Four seed hoppers stand on this cover over an opening in a field robot's roof. Measure from the opening's centre at roof level: the opening is 700 mm long and 820 mm wide, with a kerb 20 mm high. Two rails, tops 30 mm up, run across at 126 mm behind and 144 mm ahead, and have M5 threads 368 mm to either side. The hoppers' centres lie 9 mm ahead, 172 mm apart across the robot. Each lifts out with a meter below it that reaches 99 mm fore and aft and 76 mm sideways, and has M5 screws into the rails at ±125 and ±55 mm. The hoppers' contents weigh 550 N. Rain must stay out, yet the bay needs cooling air. Fifty a year.

The rails carry the hoppers, so the cover only has to shed water: 2 mm of 5052-H32 sheet, laser-cut and bent.

Its top is 814 × 940 mm and 32 mm above the roof, over the kerb with 10 mm to spare. The front and rear edges bend down and then out into 55 mm feet that lie on the roof. At the sides only short skirts, 36 mm long, bend down near the corners. Between them a slot 730 mm long on each side lets in air, and leaves room behind for filter foam.

Four openings of 212 × 156 mm let the meters through with 7 mm to spare lengthwise and 2 mm sideways. That leaves strips only 16 mm wide between them, which is acceptable because the rails lie just outside the openings. The hoppers' and the cover's own screws pass through 5.5 mm holes straight into the rails.

The model, in CadQuery:

```python
"""Deck: the cover. Its origin lies in the top face, 32 above the roof over the opening's centre; the front looks along -x."""

import cadquery as cq

CLEAR = {3: 3.4, 4: 4.5, 5: 5.5, 6: 6.6, 8: 9, 10: 11}  # clearance holes by thread
SKIN = 2
TOP_Z = 1240
DECK_X, DECK_L, DECK_W, DECK_Z = -95, 814, 940, 1272
DECK_TAB = 36
DECK_FOOT = 55
GANTRY_DX = 135
DECK_SCREW_Y = 368
HOPPER_X = -104
HOPPER_PITCH = 172
BASE_SCREWS = [(x, y) for x in (-125, 125) for y in (-55, 55)]
BAY, BAY_R = (212, 156), 4  # the deck's opening for a meter
HOPPER_YS = [(k - 1.5) * HOPPER_PITCH for k in range(4)]
DECK_SCREWS = [(HOPPER_X + a * GANTRY_DX, b * DECK_SCREW_Y) for a in (-1, 1) for b in (-1, 1)]

DECK_H = DECK_Z - TOP_Z


def edges_at(body, direction, spots):
    """Edges along a direction whose centres lie at the given (|x|, |y|, z)."""

    def wanted(edge):
        c = edge.Center()
        return any((cq.Vector(abs(c.x), abs(c.y), c.z) - cq.Vector(*s)).Length < 0.01 for s in spots)

    return body.edges(direction).filter(wanted)


# top, front and back walls and their feet
flat = DECK_W - 4 * SKIN
x_out, x_in = DECK_L / 2, DECK_L / 2 - SKIN
x_foot = DECK_L / 2 + DECK_FOOT
half = [(x_foot, SKIN - DECK_H), (x_out, SKIN - DECK_H), (x_out, 0)]
back = [(x_in, -SKIN), (x_in, -DECK_H), (x_foot, -DECK_H)]
section = half + [(-x, z) for x, z in half[::-1]] + [(-x, z) for x, z in back[::-1]] + back
deck = cq.Workplane("XZ").polyline(section).close().extrude(flat / 2, both=True)
deck = edges_at(deck, "|Y", [(x_in, 0, -SKIN), (x_out, 0, SKIN - DECK_H)]).fillet(SKIN)
deck = edges_at(deck, "|Y", [(x_out, 0, 0), (x_in, 0, -DECK_H)]).fillet(2 * SKIN)

# short skirts; the air inlet lies between them
y_out, y_in = DECK_W / 2, DECK_W / 2 - SKIN
skirt = (
    cq.Workplane("YZ")
    .polyline([
        (y_out, 1 - DECK_H), (y_out, 0), (-y_out, 0), (-y_out, 1 - DECK_H),
        (-y_in, 1 - DECK_H), (-y_in, -SKIN), (y_in, -SKIN), (y_in, 1 - DECK_H),
    ])
    .close()
    .extrude(DECK_TAB)
)
skirt = edges_at(skirt, "|X", [(DECK_TAB / 2, y_in, -SKIN)]).fillet(SKIN)
skirt = edges_at(skirt, "|X", [(DECK_TAB / 2, y_out, 0)]).fillet(2 * SKIN)
for x in (-DECK_L / 2 + 3 * SKIN, DECK_L / 2 - 3 * SKIN - DECK_TAB):
    deck = deck.union(skirt.translate((x, 0, 0)))

# openings for the meters
bays = (
    cq.Workplane("XY")
    .pushPoints([(HOPPER_X - DECK_X, y) for y in HOPPER_YS])
    .rect(*BAY)
    .extrude(-SKIN)
    .edges("|Z")
    .fillet(BAY_R)
)
deck = deck.cut(bays)

# screw holes
screws = [(HOPPER_X - DECK_X + u, y + v) for y in HOPPER_YS for u, v in BASE_SCREWS]
screws += [(x - DECK_X, y) for x, y in DECK_SCREWS]
deck = deck.copyWorkplane(cq.Workplane("XY")).pushPoints(screws).hole(CLEAR[5])

result = deck
```
